A plug socket pokes through the end wall of a small servo case, and the gap round it has to keep out splash water and grit. Design the seal for that gap. Measure from the centre of the port, on the wall's inner face.

- Port: 11.1 × 5.9 mm, corner radius 1.65 mm, through a 3 mm wall. Cooling grooves in the wall's outer face, up to 0.55 mm deep, run into the port's edge.
- Socket nose: 9.8 × 4.6 mm, corner radius 1 mm, measured 1 mm behind the wall's inner face. It has 0.6° of draft, slimmer outward, and is pushed through from inside after the seal is in place. It must not push the seal out.
- Behind the wall, the socket's shoulder stops 0.5 mm short of the inner face. It reaches 2.55 mm above the port's centre and 3.8 mm below.
- The room inside is 11.4 mm wide, with 1.6 mm radii in its upright corners. It reaches 3.5 mm above the port's centre and 3.8 mm below.

Some grease may reach it. 3,000 a year.

The gap is 0.65 mm all round before the nose's draft, which opens it from 0.66 mm at the wall's inner face to 0.69 mm at the outer one. A sleeve with a 0.8 mm wall fills it at 17% squeeze inside and 14% outside: 0.05 mm oversize in the port and 0.1 mm tight on the nose's full size. Nitrile stands the grease and moulds easily in this shape.

Squeezed rubber has to go somewhere. The sleeve is 2.4 mm long when free and grows to about 2.4 × 0.8 / 0.675 = 2.84 mm, just inside the 3 mm wall. Where the cooling grooves meet the port, the wall is down to 2.45 mm: the sleeve's end shows in them, but stays behind the outer face.

A flange, 0.5 mm thick, bears on the wall's inner face, so the nose cannot carry the seal out with it. There is no room for one at the sides, where the port almost fills the width. It is therefore two tabs, above and below, 8 mm wide, because the corner radii leave 8.2 mm of flat wall. They reach 0.5 mm past the port's edge. The shoulder backs the whole lower tab, but only 0.25 mm of the upper one, next to the nose. A 0.3 mm chamfer on the sleeve's outer end helps it into the port.

CAD program (OpenSCAD, mm):

```openscad
// Port grommet. Seals between the port and the socket's nose. Its flange bears on the wall's inner face, so that the nose cannot carry it out.

$fn = 96;

EDGE = 0.15;  // broken edges
BAY_END = 17.5;
SOCKET_SHOULDER = 17;
NOSE_WIDTH = 9.8;
NOSE_HEIGHT = 4.6;
NOSE_R = 1;
// squeezed 14 to 17%, the grommet lengthens and nearly fills the port
PORT_GAP = 0.65;
PORT_GRIP = 0.05;
NOSE_GRIP = 0.1;
GROMMET_LENGTH = 2.4;
FLANGE_WIDTH = 8;
FLANGE_HEIGHT = 6.9;
GROMMET_R = 0.5;
FLANGE_THICK = BAY_END - SOCKET_SHOULDER;
eps = 0.01;

module rounded_rectangle(width, height, r) {
    offset(r = r)
        square([width - 2 * r, height - 2 * r], center = true);
}

module nose_outline(grow = 0) {
    rounded_rectangle(NOSE_WIDTH + 2 * grow, NOSE_HEIGHT + 2 * grow, NOSE_R + grow);
}

module sleeve() {
    grow = PORT_GAP + PORT_GRIP;
    chamfer = 2 * EDGE;
    hull() {
        linear_extrude(GROMMET_LENGTH - chamfer)
            nose_outline(grow);
        linear_extrude(GROMMET_LENGTH)
            nose_outline(grow - chamfer);
    }
}

module flange() {
    translate([0, 0, -FLANGE_THICK])
        linear_extrude(FLANGE_THICK)
            rounded_rectangle(FLANGE_WIDTH, FLANGE_HEIGHT, GROMMET_R);
}

module bore() {
    translate([0, 0, -FLANGE_THICK - eps])
        linear_extrude(FLANGE_THICK + GROMMET_LENGTH + 2 * eps)
            nose_outline(-NOSE_GRIP);
}

difference() {
    union() {
        sleeve();
        flange();
    }
    bore();
}
```
